The drive under the sole of an ankle trainer needs a closed, wipeable cover, 3,000 a year. From the ankle axis (x to the toes, y to one side, z up), the sole's flat underside lies at z -93, is 114 mm wide and ends at x 238, with tapped M3 holes at x -26 and 182, y ±44. Lowest inside is a 36 mm motor lying across at x 13, z -122.6, reaching y -51.5; a slider reaches y 54 and z -118.5, and an end block x 170 and z -118. An 8 mm bar leaves through the +y side at z -100, moving from x 42.5 to 131.3, under a separate guard. At the rear a lead's grommet, 8 x 9.5 mm, sits against the sole. The stand's floor is 160 mm below the axis; the foot swings past it, and at 16° toe down the cover lies on it with up to 60 N.

I mould this in ABS, 2.5 mm thick, as a wedge: a hump below the motor, then a long underside running out to the toe. That underside slopes 16° to the sole, so it lies flat on the stand's floor and spreads the load. The hump's corner, before its 22 mm rounding, is 159.8 mm from the axis, so it swings past the floor.

The notches for bar and grommet are open to the rim. With 1° of draft on the sides, the cover then leaves a two-part mould without slides. The bar's notch gives it 1 mm below and about 2 mm at each end.

Four wells bring the screws up to a 3 mm floor right under the sole, so short M3 x 6 screws do and the deep walls are not squeezed. The wells widen downward for the mould and for the driver.

CAD program (FreeCAD, mm):

```python
"""Sole cover."""

import math

import FreeCAD as App
import Part
from FreeCAD import Vector

PIVOT_Z = 165  # ankle axis above the floor
POSE = 16  # toe down, with the calf upright and the cover lying on the stand
TOE_UP, TOE_DOWN = 20, 35  # the 55 degree sweep
SHEET = 3.04
M3_CLEAR_D = 3.6  # in cut and moulded pieces
PAD_T = 2
SOLE = -93  # underside of the sole plate
TOE = 238
JOURNAL_D = 8
LEVER_R = 82
LEVER_LEAN = 20
COVER_W, COVER_WALL, COVER_EDGE_R, DRAFT = 116, 2.5, 4, 1
COVER_REAR, COVER_FRONT = -44, 231
REST = PIVOT_Z - PAD_T - SHEET  # from the ankle axis to the stand's floor, on which the long underside lies
COVER_REST = [(x, (x * math.sin(math.radians(POSE)) - REST) / math.cos(math.radians(POSE)), r) for x, r in ((104, 100), (COVER_FRONT - 1, 5))]
COVER_SIDE = [(COVER_REAR - 0.3, SOLE + 8, 0), (COVER_REAR + 0.6, -109.5, 10), (24, -158, 22), (62, -139.5, 30), *COVER_REST, (COVER_FRONT + 1, SOLE + 8, 0)]
COVER_SCREWS = [(x, y) for x in (-26, 182) for y in (-44, 44)]
WELL_D, WELL_WALL, WELL_FLOOR, WELL_BLEND = 9.5, 2, 3, 0.8
GROMMET_W = 8
GROMMET_H = 9.5
WHEEL_W = 8
HUB_REAR = 3.5
HUB_FRONT = 4.5
FRONT_BEARING = (8, 12.5, 22, 7)
REAR_BEARING = (8, 12.8, 24, 8)
HOUSING_X = -2.5
HOUSING_FLOOR = 4
WORM_X = REAR_BEARING[3] + HUB_REAR + WHEEL_W / 2  # this and the following are measured from the lid's face of the housing
WHEEL_ROOM_L = WORM_X + WHEEL_W / 2 + HUB_FRONT
SHOULDER_X = WHEEL_ROOM_L + FRONT_BEARING[3]
HOUSING_L = SHOULDER_X + HOUSING_FLOOR
CROSS_X = 10
CROSS_Z = -100
LINK_L = 107


def lever_pin_at(toe_down):
    """The lever's eye, seen from the foot."""
    swing = math.radians(toe_down - LEVER_LEAN)
    return LEVER_R * math.sin(swing), -LEVER_R * math.cos(swing)


def slider_at(toe_down):
    """The slider's rear face along the sole."""
    x, z = lever_pin_at(toe_down)
    return x + math.sqrt(LINK_L**2 - (z - CROSS_Z) ** 2) - CROSS_X


SLIDER_REAR = slider_at(-TOE_UP)
SLIDER_FRONT = slider_at(TOE_DOWN)
OVERRUN = SLIDER_REAR - HOUSING_X - HOUSING_L
PIN_NOTCH = (SLIDER_REAR + CROSS_X - OVERRUN - 6, SLIDER_FRONT + CROSS_X + OVERRUN + 6, CROSS_Z - JOURNAL_D / 2 - 1)  # in the cover's far wall, under the guard


def outline(corners):
    """A face through corners (u, v, radius)."""
    points = [Vector(u, v, 0) for u, v, r in corners]
    bends = []
    for i, (u, v, r) in enumerate(corners):
        point = points[i]
        back = (points[i - 1] - point).normalize()
        ahead = (points[(i + 1) % len(points)] - point).normalize()
        half = back.getAngle(ahead) / 2
        tangent = r / math.tan(half)
        middle = point + (back + ahead).normalize() * (r / math.sin(half) - r)
        bends.append((point + back * tangent, middle, point + ahead * tangent, r))
    edges = []
    for i, (start, middle, end, r) in enumerate(bends):
        edges.append(Part.LineSegment(bends[i - 1][2], start).toShape())
        if r:
            edges.append(Part.Arc(start, middle, end).toShape())
    return Part.Face(Part.Wire(edges))


def extrude_along_y(face, y, amount):
    """The face, drawn in x and z, extruded both ways from y."""
    upright = face.rotated(Vector(0, 0, 0), Vector(1, 0, 0), 90)
    return upright.translated(Vector(0, y - amount, 0)).extrude(Vector(0, 2 * amount, 0))


def extrude_along_x(face, x, amount):
    """The face, drawn in y and z, extruded both ways from x."""
    upright = face.rotated(Vector(0, 0, 0), Vector(1, 1, 1), 120)
    return upright.translated(Vector(x - amount, 0, 0)).extrude(Vector(2 * amount, 0, 0))


def cover_body(inset=0.0):
    """The cover's outside, or with an inset the room within; both run on above the rim."""
    half, lean = COVER_W / 2 - inset, math.tan(math.radians(DRAFT))
    side = outline(COVER_SIDE)
    if inset:
        side = side.makeOffset2D(-inset, 2)
    section = outline([(way * (half + (z - SOLE) * lean), z, 0) for way, z in ((-1, -170), (1, -170), (1, -80), (-1, -80))])
    body = extrude_along_x(section, 0, TOE + 10).common(extrude_along_y(side, 0, COVER_W))
    edges = [e for e in body.Edges if abs(e.CenterOfMass.y) > half / 2 and e.CenterOfMass.z < SOLE + 4]
    return body.makeFillet(COVER_EDGE_R - inset, edges)


def cover_wells(inside):
    """The screw wells, which widen toward the underside."""
    top_d, top = (WELL_D, SOLE - WELL_FLOOR) if inside else (WELL_D + 2 * WELL_WALL, SOLE)
    wells = []
    for x, y in COVER_SCREWS:
        well = Part.makeCone(top_d / 2 + 50 * math.tan(math.radians(DRAFT)), top_d / 2, 50, Vector(x, y, top - 50))
        if inside:
            well = well.makeFillet(WELL_BLEND, [e for e in well.Edges if e.BoundBox.ZMin > top - 1])
        wells.append(well)
    return wells


def cover_room():
    """All that the mould's core keeps free: the hollow, the screw holes, and the notches for crossbar and lead."""
    room = cover_body(COVER_WALL).cut(cover_wells(inside=False))
    # where the wells meet the underside
    room = room.makeFillet(WELL_BLEND, [e for e in room.Edges if e.isClosed() and e.BoundBox.ZMax < SOLE - 1])
    holes = [Part.makeCylinder(M3_CLEAR_D / 2, WELL_FLOOR + 1, Vector(x, y, SOLE - WELL_FLOOR)) for x, y in COVER_SCREWS]
    x0, x1, z = PIN_NOTCH
    pin_notch = extrude_along_y(outline([(x0 - 1, SOLE + 1, 0), (x0, z, 4), (x1, z, 4), (x1 + 1, SOLE + 1, 0)]), COVER_W / 2, COVER_WALL + 1)
    y, z = GROMMET_W / 2, SOLE - GROMMET_H
    lead_notch = extrude_along_x(outline([(-y - 0.4, SOLE + 1, 0), (-y, z, 1), (y, z, 1), (y + 0.4, SOLE + 1, 0)]), COVER_REAR, COVER_WALL + 1.5)
    return room.multiFuse(holes + [pin_notch, lead_notch])


above = Part.makeBox(2 * TOE, 2 * COVER_W, 50, Vector(-TOE / 2, -COVER_W, SOLE))
cover = cover_body().cut(above)
cover = cover.cut(cover_room())
result = cover.cut(cover_wells(inside=True))
Part.show(result)
```
